Two of these arms lock a hose coupling onto a grooved adapter, so 10,000 a year are needed, for outdoor use with water, fuel and oil. With the arm shut, and measured from its pivot, a 6.47 mm pin, the bore's wall is 5.95 mm inboard; the adapter's groove, of 11.1 mm radius, must be held with its centre 0.35 mm inboard and 1.9 mm below; and the body's slot, 11.5 mm wide at its narrowest, has a flat floor 2.7 mm inboard, open from 7 mm below to 10.4 mm above, on which the arm stops both ways. A 2 mm locking wire passes 7.3 mm outboard and 2 mm below, under the arm, and a split ring of two 2 mm turns hangs near the tip. The arm must draw the adapter in, stay shut under 2,700 N from the groove, clear the bore when open, and take a 200 N push 60 mm from the pivot.

The lobe rubs on the groove's edge under load, so the arm is stainless 304. Investment casting gives lobe, handle and eye in one piece; only the pivot hole is reamed, to 6.6 mm.

A ramp of 8.65 mm radius rises to a peak 10 mm from the pivot and draws the adapter in. The peak passes 12 degrees before the end, and a 5.5 mm nose then rests on the groove's flank, where the load pushes the arm shut. The hub's radius is also 5.5 mm, to clear the bore's wall when open.

A toe meets the slot's floor when shut. A heel meets it at 106 degrees, and is blocked by the locking wire when that is in.

The handle is a T: an 11 mm flange for the palm on a tapering web. Its neck, about 5.7 mm deep, has a section modulus near 50 mm³: 200 x 48 / 50 = 192 MPa, against about 205. The 4.5 mm eye takes both turns of the ring.

The model, in FreeCAD:

```python
"""Cam arm."""

from math import cos, radians, sin, tan
import FreeCAD as App
import Part
from FreeCAD import Vector

PIVOT_X = 37.7
STOP_X = 35
ARM_W, PAD_T, WEB_FILLET, ARM_HOLE = 11, 5.2, 2.5, 6.6
WEB_T, WEB_TAPER = 9.4, 3  # the web thins by this angle a side from the pivot's level to the tip
RAMP_R, RAMP_THROW, RAMP_ARC, PEAK_ANGLE, NOSE_R = 8.65, 1.35, 60, 39, 5.5
HEEL_X, HEEL_H = 10.3, 2.5  # meets the locking wire, or lies flat on the slot's floor when open
TOE_X, TOE_Z, TOE_W = STOP_X - PIVOT_X, 12.5, 1.5  # lies flat on the slot's floor when shut
BACK_X, WEB_X, TIP_X, FLANGE_T, ARM_EDGE = 10.3, 2.8, -1.2, 1.5, 0.5
ROOT, NOTCH = (6.4, 6), (1, 10.4)  # where back and web run into the hub
WEB_Z, NECK_Z, CRANK_Z, FLARE_Z, CHEEK_Z, KNEE_Z, TIP_SLOPE = 11.4, 13, 17, 43, 48.5, 53, 38
EYE_X, EYE_Z, EYE_D, PAD_D = 3.8, 49.7, 4.5, 9
HANDLE_CORNER, HUB_CORNER = 3, 0.8
SWING = 106


def prism(points, y, depth):
    """Solid with an outline of (x, z) points, from y towards -Y."""
    outline = [Vector(x, y, z) for x, z in points]
    return Part.Face(Part.makePolygon(outline + outline[:1])).extrude(Vector(0, -depth, 0))


def edges_across(shape):
    """The edges of a prism that run along Y."""
    return [e for e in shape.Edges if e.BoundBox.YLength > 1]


def arm_recess():
    """The hollow on one side of the handle, which leaves the web and the flange."""
    slope, clear_x = tan(radians(TIP_SLOPE)), TIP_X - 2 * WEB_FILLET
    wall_x, knee_z = BACK_X - FLANGE_T, KNEE_Z - FLANGE_T * tan(radians(45 - TIP_SLOPE / 2))
    recess = prism([(0, WEB_Z), (wall_x, WEB_Z), (wall_x, knee_z),
                    (clear_x, knee_z + (wall_x - clear_x) * slope), (clear_x, CRANK_Z + 2)],
                   -WEB_T / 2, ARM_W / 2)
    knee = max(edges_across(recess), key=lambda e: e.CenterOfMass.x + e.CenterOfMass.z)
    recess = recess.makeFillet(WEB_FILLET + 0.5, [knee])
    crank = max(edges_across(recess), key=lambda e: e.CenterOfMass.x - e.CenterOfMass.z)
    recess = recess.makeFillet(CRANK_Z - WEB_Z + 1, [crank])
    floor = max(recess.Faces, key=lambda f: f.CenterOfMass.y)
    return recess.makeFillet(WEB_FILLET, floor.Edges)


def lobe():
    """Ramp, nose and hub in one smooth outline, about the pivot."""
    peak = 180 - PEAK_ANGLE

    def ramp(angle):
        r = RAMP_R - NOSE_R
        return Vector(RAMP_THROW * cos(radians(peak)) + r * cos(radians(angle)),
                      ARM_W / 2,
                      RAMP_THROW * sin(radians(peak)) + r * sin(radians(angle)))

    center = Vector(0, ARM_W / 2, 0)
    start, middle, end = ramp(peak), ramp(peak + RAMP_ARC / 2), ramp(peak + RAMP_ARC)
    core = Part.Wire([
        Part.LineSegment(center, start).toShape(),
        Part.Arc(start, middle, end).toShape(),
        Part.LineSegment(end, center).toShape(),
    ])
    return Part.Face(core).makeOffset2D(NOSE_R).extrude(Vector(0, -ARM_W, 0))


def is_hub_corner(edge):
    """Whether an edge across the arm is a corner near the hub, or the tip."""
    c = edge.CenterOfMass
    return TOE_X - 0.1 < c.x < HEEL_X + 0.1 and (-NOSE_R / 2 < c.z < NECK_Z + 1 or c.z > tip_z - 1)


hole = ARM_HOLE
origin, along_x, along_y = Vector(0, 0, 0), Vector(1, 0, 0), Vector(0, 1, 0)

recess, cam = arm_recess(), lobe()
tip_z = KNEE_Z + (BACK_X - TIP_X) * tan(radians(TIP_SLOPE))
heel = [(x, (TOE_X - x * cos(radians(SWING))) / sin(radians(SWING))) for x in (TOE_X, HEEL_X)]
arm = prism([*heel, (HEEL_X, HEEL_H), ROOT, (BACK_X, CRANK_Z), (BACK_X, KNEE_Z),
             (TIP_X, tip_z), (TIP_X, CHEEK_Z), (WEB_X, FLARE_Z), (WEB_X, NECK_Z), NOTCH,
             (TOE_X + TOE_W, TOE_Z), (TOE_X, TOE_Z)],
            ARM_W / 2, ARM_W)
handle_corners = [e for e in edges_across(arm) if CRANK_Z - 1 < e.CenterOfMass.z < KNEE_Z + 1]
arm = arm.makeFillet(HANDLE_CORNER, handle_corners)
arm = arm.fuse(cam).removeSplitter()
arm = arm.makeFillet(HUB_CORNER, [e for e in edges_across(arm) if is_hub_corner(e)])
sides = [f for f in arm.Faces if abs(f.CenterOfMass.y) > ARM_W / 2 - 0.01]
arm = arm.makeFillet(ARM_EDGE, [e for f in sides for e in f.Edges])
arm = arm.cut(recess.rotated(origin, along_x, -WEB_TAPER))
arm = arm.cut(recess.mirror(origin, along_y).rotated(origin, along_x, WEB_TAPER))

# Eye for the ring, in a low pad, and the pivot hole
pad = Part.makeCylinder(PAD_D / 2, PAD_T, Vector(EYE_X, -PAD_T / 2, EYE_Z), along_y)
eye = Part.makeCylinder(EYE_D / 2, 2 * ARM_W, Vector(EYE_X, -ARM_W, EYE_Z), along_y)
pivot = Part.makeCylinder(hole / 2, 2 * ARM_W, Vector(0, -ARM_W, 0), along_y)

result = arm.fuse(pad).cut(eye).cut(pivot)
Part.show(result)
```
